This housing carries a robot's drive wheel on its swing arm and lines up the gearbox with the wheel's axle. Distances run outward from the arm's outer face, along the axle.

The arm is a 26 mm plate with a 90 mm bore and six 5.5 mm holes on a 102 mm circle. The gearbox comes through that bore. Its front face is level with the arm's outer face, 60 mm square with 4 mm corners, and has a pilot 50 mm across and 3 mm high and four M5 threads on a 70 mm circle.

The axle runs in two 6004 bearings (42 mm outside, 12 mm wide) that occupy 11 to 23 and 35 to 47 mm. The tyre's middle is at 34 mm, and the wheel's web starts at 51 mm.

The tyre carries 315 N, twice that at a threshold, and 190 N sideways at its 100 mm radius. Bearings are replaced in-house. 300 a year.

What matters is that three fits share one axis: the arm's bore, the gearbox pilot and the bearing seat. So the part is turned from 6061 with all three cut in one chucking.

A spigot 5 mm long enters the arm's 90 mm bore. It is hollowed to 83 mm, because the gearbox's square flange measures 81.5 mm across its corners. The 8 mm flange has six M5 threads for screws through the arm and four clearance holes for the gearbox screws. The pilot recess is 50 mm wide and 3.5 mm deep.

The 42 mm seat ends at a lip at 47 mm. Both bearings go in from the gearbox side, and a circlip in a 44.5 mm groove holds them, so they can be changed with pliers and a press.

The barrel is 54 mm across and ends at 49.5 mm, 1.5 mm short of the wheel's web. The sideways force gives 190 × 100 / 24 = 790 N per bearing, small for a 6004.

The part in OpenSCAD (millimetres):

```openscad
// Bearing housing.

$fn = 180;
eps = 0.01;

CLEAR_5 = 5.5;  // ISO 273, medium
LEAD_IN = 0.5;
ARM_X = 150;
ARM_T = 26;
ARM_HUB_R = 58;
// the gearbox reaches through the arm to the bearing housing
ARM_BORE = 90;
ARM_PCD = 102;
ARM_SCREWS = 6;
PILOT_D = 50;
FLANGE_PCD = 70;
HOUSING_X = ARM_X + ARM_T;
HOUSING_FLANGE = 8;
HOUSING_SPIGOT = [83, 5];  // spigot: bore, length
PILOT_DEPTH = 3.5;
WHEEL_BEARING = [20, 42, 12, 27];  // 6004: bore, outside, width, inner ring
BEARING_X = 187;
BEARING_GAP = 12;
SEAT_L = 2 * WHEEL_BEARING[2] + BEARING_GAP;

CIRCLIP = [44.5, 1.85, 1.75];  // DIN 472 for a bore of 42: groove, its width, the ring's thickness

bore = WHEEL_BEARING[1] / 2;
spigot = ARM_BORE / 2 - 0.02;
barrel = 27;
flange = ARM_HUB_R - 1;
recess = HOUSING_SPIGOT[0] / 2;
foot = -HOUSING_SPIGOT[1];
pilot = PILOT_D / 2;
groove = BEARING_X - HOUSING_X - 0.1;
shoulder = BEARING_X - HOUSING_X + SEAT_L;

module circle_of(pcd, count, start = 0) {
    for (k = [0 : count - 1])
        rotate(start + 360 * k / count)
            translate([pcd / 2, 0])
                children();
}

// A profile (radius, z) to revolve about z.
module half_section() {
    polygon([
        [recess, foot],
        [spigot - LEAD_IN, foot],
        [spigot, foot + LEAD_IN],
        [spigot, 0],
        [flange, 0],
        [flange, HOUSING_FLANGE],
        [barrel, HOUSING_FLANGE],
        [barrel, shoulder + 1.5],
        [barrel - 1, shoulder + 2.5],
        [bore - 2.5, shoulder + 2.5],
        [bore - 2.5, shoulder],
        [bore, shoulder],
        [bore, groove],
        [CIRCLIP[0] / 2, groove],
        [CIRCLIP[0] / 2, groove - CIRCLIP[1]],
        [bore, groove - CIRCLIP[1]],
        [bore, PILOT_DEPTH + LEAD_IN],
        [bore + LEAD_IN, PILOT_DEPTH],
        [pilot, PILOT_DEPTH],
        [pilot, LEAD_IN],
        [pilot + LEAD_IN, 0],
        [recess, 0]
    ]);
}

difference() {
    rotate_extrude()
        half_section();

    translate([0, 0, -eps])
        linear_extrude(HOUSING_FLANGE + 2 * eps) {
            circle_of(FLANGE_PCD, 4, 45)
                circle(d = CLEAR_5);
            circle_of(ARM_PCD, ARM_SCREWS, 90)
                circle(d = 5);
        }
}
```
